Under a plastic lid on the robot's elbow runs a toothed belt, which chips must not reach. The lid stands on small feet round its screws, 1 mm above a milled face. Close that gap.

With the elbow axis as datum, the belt opening in the face runs from x = -224 to -52 and is 102 mm wide. The lid's edge runs from x = -232 to -10, at 63 mm either side of the middle. Its corner radii are 8 mm at the far end and 20 mm at the near end. Six M3 screws stand at x = -218, -120 and -36, 56.5 mm either side, each in a foot 6 mm wide that reaches almost to the lid's edge. The lid is hollow: it presses with a rim 2.5 mm wide, and with a land of 5.1 mm radius round each screw. The milled face has a curved near edge, at x = -8 in the middle, -12 at 43 mm either side and -14 at 50 mm. Beyond it the casting rounds off downward.

The lid comes off whenever the belt is looked at. Dry, with light grease inside. 600 a year.

The screws stand close to the lid's edge, so their feet would cut a plain ring almost through at six places. I run the seal round the inside of each screw instead: a 6.5 mm radius of foam about the screw, with a 6.4 mm slot out to the edge for the foot. Chips that come in along a foot still meet foam.

Elsewhere the strip is 6.7 mm wide, set 0.3 mm inside the lid's edge. The tightest place is beside the four screws next to the opening, where only 2.3 mm of foam rests on metal and the lid presses 1.9 mm of that, so it must be laid with care.

The foam is 1.5 mm thick, and the feet squeeze it to 1 mm. A steel-rule die cuts the whole shape from self-adhesive sheet in one stroke. It sticks to the milled face and stays there when the lid is lifted.

At the two near corners a seal that followed a lid's edge at x = -10 would fall short. The milled face stops up to 2.5 mm inside that foam's edge, and the casting drops by up to 1.1 mm there, so the gap would grow to 2.1 mm and the 1.5 mm foam would leave up to 0.6 mm of it open. I therefore ask the lid's designer to end the lid at x = -14 instead of -10, with the centres of both near corners moved 4 mm toward the far end. The screws stay where they are.

The foam is drawn to suit that lid and ends at x = -14.3. At 50 mm from the middle, where the face ends at x = -14, the foam ends at -15.6, so it rests on metal. The two belong together: the rim of a lid that ended at x = -10 would reach in only to -12.5, and miss this foam along the near edge.

CAD program (CadQuery, mm):

```python
"""Elbow lid gasket. x is measured from the elbow axis; z = 0 is the milled face, 122 above that axis."""

import math
import cadquery as cq


def polar(r, angle, about=(0, 0)):
    return about[0] + r * math.cos(math.radians(angle)), about[1] + r * math.sin(math.radians(angle))


FOAM = 1.5  # a gasket's thickness over the gap that it fills
gap = 1
outline = [(-224, -55, 8), (-34, -43, 20), (-34, 43, 20), (-224, 55, 8)]  # it ends at x = -14, to keep its near corners on the milled face
notches = [(x, 56.5 * s, 90 * s) for x in (-218, -120, -36) for s in (-1, 1)]


def band(circles, inset=0):
    """The outline of a band laid counter-clockwise round circles (x, y, r)."""
    rings = [(x, y, r - inset) for x, y, r in circles]
    pairs = list(zip(rings, rings[1:] + rings[:1]))
    ways = [
        math.degrees(math.atan2(yb - ya, xb - xa) - math.acos((ra - rb) / math.hypot(xb - xa, yb - ya)))
        for (xa, ya, ra), (xb, yb, rb) in pairs
    ]
    wire = cq.Workplane("XY")
    for k, (x, y, r) in enumerate(rings):
        sweep_angle = (ways[k] - ways[k - 1]) % 360
        first, middle, last = (polar(r, t, (x, y)) for t in (ways[k - 1], ways[k - 1] + sweep_angle / 2, ways[k]))
        wire = wire.lineTo(*first) if k else wire.moveTo(*first)
        wire = wire.threePointArc(middle, last)
    return wire.close()


width = 7
thickness = FOAM * gap

blank = band(outline, 0.3).extrude(thickness)
foam = blank.cut(band([(x, y, max(r, width + 1)) for x, y, r in outline], width).extrude(thickness))

for x, y, angle in notches:  # it runs inside the screws
    foam = foam.union(cq.Workplane("XY").center(x, y).circle(6.5).extrude(thickness))
    foam = foam.cut(
        cq.Workplane("XY").center(*polar(6, angle, (x, y))).slot2D(12 + 6.4, 6.4, angle).extrude(thickness)
    )

result = foam.intersect(blank)
```
